- Holds a radio antenna crosswise at the nose of a camera drone.
- Datum: centre of the front edge of the fuselage's bottom plate, on its underside; y aft, z up. The plate is 2.5 mm thick.
- Antenna: 150 mm long, 3.5 g. Its hub is 38 mm long and 4.5 mm across, tapering over the last 4 mm at each end to 2.8. Its axis lies at y -6.5, z 2.7. A 1.2 mm lead leaves the hub's middle, aft.
- Fixing points: two fuselage posts with M3 threads, at x ±18.5, y 17.5, reached through the plate from below.
- Room: two camera side plates, at x 10.5 to 13 each side, pass 4 mm above the antenna's axis.
- The antenna must go in and out by hand, and must not slide endways.
- Wind of 100 km/h, vibration. No metal near the antenna.
- 100 a year.

A thin U-shaped foot, 1.5 mm thick, lies under the plate and shares the screws of the two nose posts. Three fingers stand up from it just ahead of the plate's edge.

The outer two are clips, from x 9 to 17.5. Their bore is 0.1 mm under the hub's size, so they pinch it. Their mouths are 0.6 mm narrower than the hub, so it snaps in from the front. Powder printing varies by about 0.2 mm, so a bore can also come out 0.1 mm loose. Its mouth is then still 0.4 mm narrower than the hub and holds it, and a turn of thin tape round the hub takes up the play. The hub's tapers begin at x 15, inside the clips, and the bore follows them. That stops the antenna sliding either way.

The middle finger is only a saddle, 8 mm wide and cut away above, so the lead can leave aft.

The clip walls are 1.15 mm, and up to 1.7 over the tapers. That keeps them under the camera's side plates and lets them spring. PA12 bears that flexing and does not disturb the radio field. I print it in nylon powder, since 100 a year do not pay for a mould.

The part in build123d (millimetres):

```python
"""Nose holder. Three fingers: a saddle, and two clips that pinch the dipole's hub and close over its tapers.

Drawn on the whole drone's axes: the datum at the plate's front edge lies at (0, -166, 17)."""

from build123d import *

M3_FREE = 3.4
FOOT_H = 17
NOSE_Y = -166
NOSE_POSTS = [(18.5, -148.5), (23, -112)]
DIPOLE_HUB_D = 4.5
DIPOLE_HUB_L = 38
DIPOLE_AT = (-172.5, 19.7)
DIPOLE_HUB = [(DIPOLE_HUB_D / 2, DIPOLE_HUB_L / 2 - 4), (1.4, DIPOLE_HUB_L / 2)]  # its tapered end: radius, distance from the middle
CLIP_X, CLIP_WALL, CLIP_GRIP, CLIP_BARB, SADDLE_W = (9, 17.5), 1.1, 0.05, 0.3, 8
HOLDER_T = 1.5
LOW = (Align.CENTER, Align.CENTER, Align.MIN)


def both_sides(points):
    return [(s * x, *rest) for x, *rest in points for s in (1, -1)]


def mirrored(half):
    """A closed outline from its port half."""
    return [*half, *[(-x, *rest) for x, *rest in reversed(half) if x]]


def outline(corners, plane=Plane.XY):
    """A face from corners (x, y) or (x, y, radius)."""
    with BuildSketch(plane) as face:
        area = sum(a[0] * b[1] - b[0] * a[1] for a, b in zip(corners, corners[1:] + corners[:1]))
        Polygon(*[c[:2] for c in (corners if area > 0 else corners[::-1])], align=None)
        for x, y, radius in (c for c in corners if len(c) > 2 and c[2]):
            fillet(face.vertices().sort_by_distance((x, y, 0))[0], radius)
    return face.sketch


def across_y(y=0):
    """A plane square to y, with x and z as its own axes; it faces forward."""
    return Plane.XZ.offset(-y)


def dipole_hub(less):
    """The upper half of the hub's outline, with so much less radius."""
    return mirrored([(DIPOLE_HUB_L / 2, 0), *[(along, r - less) for r, along in reversed(DIPOLE_HUB)]])


y, z = DIPOLE_AT
x_post, y_post = NOSE_POSTS[0]
under, inner, outer, hub = FOOT_H - HOLDER_T, *CLIP_X, across_y(y).shift_origin((0, y, z))
with BuildPart() as holder:
    extrude(outline(mirrored([(outer, NOSE_Y - 1), (x_post + 4, y_post - 3, 3), (x_post + 4, y_post + 4, 3), (x_post - 4, y_post + 4, 3), (inner, y_post - 11, 3)]), Plane.XY.offset(FOOT_H)), -HOLDER_T)
    for start, wide in ((inner, outer - inner), (-outer, outer - inner), (-SADDLE_W / 2, SADDLE_W)):
        with BuildSketch(Plane.YZ.offset(start)):
            with Locations((y, z)):
                Circle(DIPOLE_HUB_D / 2 + CLIP_WALL)
            add(outline([(y - 1.5, under, 1), (NOSE_Y - 1, under), (NOSE_Y - 1, FOOT_H), (y + 2.5, FOOT_H), (y + 2.5, z), (y - 1.5, z)]))
        extrude(amount=wide)
    revolve(outline(dipole_hub(CLIP_GRIP), hub), Axis((0, y, z), (1, 0, 0)), mode=Mode.SUBTRACT)
    for side in (1, -1):  # the clips' mouths
        extrude(outline([(along, side * r) for along, r in dipole_hub(CLIP_BARB)], hub), DIPOLE_HUB_D, mode=Mode.SUBTRACT)
    with Locations((0, y, z - 1.2)):  # the lead leaves over the saddle
        Box(SADDLE_W, 2 * DIPOLE_HUB_D, DIPOLE_HUB_D + 1, align=LOW, mode=Mode.SUBTRACT)
    with Locations(*both_sides([NOSE_POSTS[0]])):
        Hole(M3_FREE / 2)

result = holder.part
```
